- Floor of a small racing quadcopter. Datum: middle of the frame, nose to -x.
- Four arms, 15 mm wide, lie on it. Their axes pass through (±15.25, ±15.25) and run outward at 53.65° to the x axis. M3 screws from below locate each arm there and 21 mm further out.
- 5 mm posts, M3, stand at (±28, ±15.25) and (±70, ±15.25).
- Two upright camera plates, 2 mm thick, centred on y = ±15.25, each have a foot 10 mm wide and 3 mm deep at x = -51.
- The camera between them is 28 mm wide and pivots at x = -47, 14.5 mm above the floor. Its lower rear corner swings on a 16.4 mm radius, from level to 45° nose up.
- M2 board screws with 3.8 mm heads pass up through it on a 20 mm square at the middle.
- A transmitter with 3 mm holes on a 20 mm square sits at x = 46.8.
- A hard landing puts 100 N on one arm, 128.6 mm from its inner screw.
- 2,000 a year; a bench set for fit checks comes first.

The floor has to locate the arms closely and still let the camera swing below its surface. It is routed from 3 mm sheet: phenolic laminate for the bench set, carbon for flight.

Rounded ears of 7.5 mm radius follow each arm past its outer screw, so the root is backed over its full width. The clamp holes are 3.1 mm, close on the screws that locate the arms. Post holes are 3.2 mm, with 4 mm of plate round each post centre.

The camera's corner reaches 16.4 - 14.5 = 1.9 mm below the floor, so a pocket 15 x 28.5 mm is cut 2 mm deep. That leaves 1 mm of sheet, the plate's weak spot. The camera plates' feet drop into slots 10.3 x 2.3 mm with relieved corners, since a round cutter can't leave square ones.

Holes of 4.2 mm let the M2 heads through. Windows on the centre line and beside it lighten the nose and tail.

The model, in build123d:

```python
"""Bottom plate. The long floor under the arms: it carries the posts, the camera plates and the radio."""

import math
from build123d import *

WHEELBASE = 300  # between diagonal motors
PROP_D, PROP_GAP = 178, 5  # standard 7 inch propellers; the gap fore and aft takes the arms' swing on their screws and their bow under thrust
STACK = 30.5  # standard flight controller square, M3
MINI_STACK = 20  # standard small board square, M2
END_POST_X, MID_POST_X, POST_Y = 70, 28, STACK / 2
POST_RIM = 4  # plate round each post
CLAMP_PITCH = 21  # between the two screws of an arm
CAMERA_X = -47  # the camera's tilt axis
BOTTOM_T = 3
CAMERA_T = 2
M3_CLEAR = 3.2
CLAMP_HOLE = 3.1  # close on the M3 screws that locate an arm
M2_HEAD_CLEAR = 4.2  # lets the heads of the M2 board screws up through the plate
SLOT_W = 2  # strap and tie slots
WINDOW_R = 0.9  # corners of the windows
RELIEF_R, RELIEF_INSET = 0.9, 0.6  # corner reliefs of tabs and their slots
CORNER_R, NOTCH_R = 1.5, 2.5
TAB_PLAY = 0.3  # takes up the sheet's thickness and the cut; the camera's screws draw the cheeks inward
ARM_W = 15
WAIST_SCALLOP_R, EAR_BLEND_R = 17.5, 5.3
NOSE_X, NOSE_SWEEP = -75.2, 1.4
NOSE_NOTCH_X, NOSE_NOTCH_Y, NOSE_NOTCH_R = -73, 5, 1
FLOOR_TAIL_X, FLOOR_NOTCH_X, FLOOR_NOTCH_W = 70.8, 62.5, 6
FLOOR_SLOTS = [(41, 63, POST_Y), (51, 59, 4.6)]
NOSE_SLOT, NOSE_SLOT_W = (-66.5, -57.5, 6.5), 3  # the pair in the nose: from x, to x, y; then the width
RADIO_X, RADIO_HOLE = 46.8, 3  # a video transmitter's standard 20 mm square
FLOOR_FAN = (24.6, 31.2, 4.3, 32.1)  # apex x, corner x, corner y, back x
FLOOR_FAN_LEAD = 3  # the front one lies so much further out
FLOOR_TRIANGLE = [(41, 7.4), (48.8, 6.3), (42.2, 2)]
TILT_POCKET, TILT_POCKET_DEPTH = (-6, 9), 2  # from and to, in x from the tilt axis
FOOT_TAB = -4
FOOT_TAB_W = 10
MOTOR_X = (PROP_D + PROP_GAP) / 2
MOTOR_Y = math.sqrt((WHEELBASE / 2) ** 2 - MOTOR_X**2)
QUARTERS = [(1, 1), (-1, 1), (-1, -1), (1, -1)]
BODY_Y = POST_Y + POST_RIM
CAMERA_GAP = 2 * POST_Y - CAMERA_T
ARM_ANGLE = math.degrees(math.atan2(MOTOR_Y - STACK / 2, MOTOR_X - STACK / 2))
ARM_PLANE = Plane((STACK / 2, STACK / 2, 0)).rotated((0, 0, ARM_ANGLE))


def on_arm(along, across=0):
    """A point of the rear right arm, in the frame's plan."""
    return tuple(ARM_PLANE.from_local_coords((along, across, 0)))[:2]


def edge_at(across, x=None, y=None):
    """Where an edge of the rear right arm has the given x or y."""
    (x0, y0), slope = on_arm(0, across), math.tan(math.radians(ARM_ANGLE))
    return (x, y0 + (x - x0) * slope) if y is None else (x0 + (y - y0) / slope, y)


def four(x, y):
    return [(sx * x, sy * y) for sx, sy in QUARTERS]


def both_sides(half):
    """Corners of the +y side, and their mirror images on the way back."""
    return half + [(x, -y, *rest) for x, y, *rest in reversed(half) if y]


POSTS = four(END_POST_X, POST_Y) + four(MID_POST_X, POST_Y)
INNER_SCREWS, OUTER_SCREWS = four(*on_arm(0)), four(*on_arm(CLAMP_PITCH))


def outline(corners):
    """A face through corners (x, y) or (x, y, radius); the edge bows through a point that is marked (x, y, "arc")."""
    with BuildSketch() as sketch:
        with BuildLine():
            for before, here, after in zip(corners[-1:] + corners[:-1], corners, corners[1:] + corners[:1]):
                if "arc" in here:
                    ThreePointArc(before[:2], here[:2], after[:2])
                elif "arc" not in after:
                    Line(here[:2], after[:2])
        make_face()
        for x, y, radius in (c for c in corners if len(c) == 3 and "arc" not in c):
            fillet(sketch.vertices().sort_by_distance((x, y, 0))[0], radius)
    face = sketch.face()
    return face if face.normal_at().Z > 0 else -face


def fan(apex, corner_x, corner_y, back, way=1):
    """A window on the centre line: its point toward the middle of the frame, its back bowed."""
    return outline(both_sides([(way * apex, 0, WINDOW_R), (way * corner_x, corner_y, WINDOW_R), (way * back, 0, "arc")]))


def triangle(corners, sx, sy):
    return outline([(sx * x, sy * y, WINDOW_R) for x, y in corners])


def slot_pairs(slots, width):
    with BuildSketch() as sketch:
        for x0, x1, y in slots:
            with Locations(((x0 + x1) / 2, y), ((x0 + x1) / 2, -y)):
                SlotOverall(x1 - x0, width)
    return sketch.sketch


def tab_slots(tabs, width):
    """Slots for the tabs of both camera plates, with dog-bone corners."""
    length, across = width + TAB_PLAY, CAMERA_T + TAB_PLAY
    with BuildSketch() as sketch:
        with Locations(*[(CAMERA_X + x, side * POST_Y) for x in tabs for side in (1, -1)]):
            Rectangle(length, across)
            with GridLocations(length - 2 * RELIEF_INSET, across - 2 * RELIEF_INSET, 2, 2):
                Circle(RELIEF_R)
    return sketch.sketch


def ear(sx):
    """The rounded tongue that lies under an arm's root, from its front edge round to its rear edge."""
    points = [on_arm(CLAMP_PITCH, ARM_W / 2), (*on_arm(CLAMP_PITCH + ARM_W / 2), "arc"), on_arm(CLAMP_PITCH, -ARM_W / 2)]
    return [(sx * x, *rest) for x, *rest in points][::sx]


def tilt_pocket():
    """Room in the top of the floor for the camera's lower rear edge."""
    front, back = TILT_POCKET
    with BuildSketch() as sketch:
        with Locations((CAMERA_X + (front + back) / 2, 0)):
            RectangleRounded(back - front, CAMERA_GAP, WINDOW_R)
    return sketch.face()


blend_x, side_y = edge_at(-ARM_W / 2, y=BODY_Y)[0], edge_at(ARM_W / 2, x=0)[1]
notch_depth, rim_dx = NOSE_NOTCH_X - NOSE_X, FLOOR_TAIL_X - END_POST_X
half = [
    (NOSE_NOTCH_X, NOSE_NOTCH_Y - notch_depth / 2, NOSE_NOTCH_R),
    (NOSE_X, NOSE_NOTCH_Y, NOSE_NOTCH_R),
    (NOSE_X + NOSE_SWEEP, BODY_Y, POST_RIM),
    (-blend_x, BODY_Y, EAR_BLEND_R),
    *ear(-1),
    (0, side_y, WAIST_SCALLOP_R),
    *ear(1),
    (blend_x, BODY_Y, EAR_BLEND_R),
    (END_POST_X, BODY_Y),
    (END_POST_X + POST_RIM, POST_Y, "arc"),
    (FLOOR_TAIL_X, POST_Y - math.sqrt(POST_RIM**2 - rim_dx**2), CORNER_R),
    (FLOOR_TAIL_X, FLOOR_NOTCH_W / 2, CORNER_R),
    (FLOOR_NOTCH_X, FLOOR_NOTCH_W / 2, NOTCH_R),
]
apex, corner_x, corner_y, back = FLOOR_FAN
with BuildPart() as plate:
    extrude(outline(both_sides(half)), BOTTOM_T)
    with BuildSketch():
        with Locations(*POSTS):
            Circle(M3_CLEAR / 2)
        with Locations(*INNER_SCREWS, *OUTER_SCREWS):
            Circle(CLAMP_HOLE / 2)
        with GridLocations(MINI_STACK, MINI_STACK, 2, 2):
            Circle(M2_HEAD_CLEAR / 2)
        with Locations((RADIO_X, 0)), GridLocations(MINI_STACK, MINI_STACK, 2, 2):
            Circle(RADIO_HOLE / 2)
        add(slot_pairs(FLOOR_SLOTS, SLOT_W))
        add(slot_pairs([NOSE_SLOT], NOSE_SLOT_W))
        add(tab_slots([FOOT_TAB], FOOT_TAB_W))
        add(fan(*FLOOR_FAN))
        add(fan(apex + FLOOR_FAN_LEAD, corner_x + FLOOR_FAN_LEAD, corner_y, back + FLOOR_FAN_LEAD, way=-1))
        add([triangle(FLOOR_TRIANGLE, sx, sy) for sx, sy in QUARTERS])
    extrude(amount=BOTTOM_T, mode=Mode.SUBTRACT)
    with BuildSketch(Plane.XY.offset(BOTTOM_T)):
        add(tilt_pocket())
    extrude(amount=-TILT_POCKET_DEPTH, mode=Mode.SUBTRACT)

result = plate.part
```
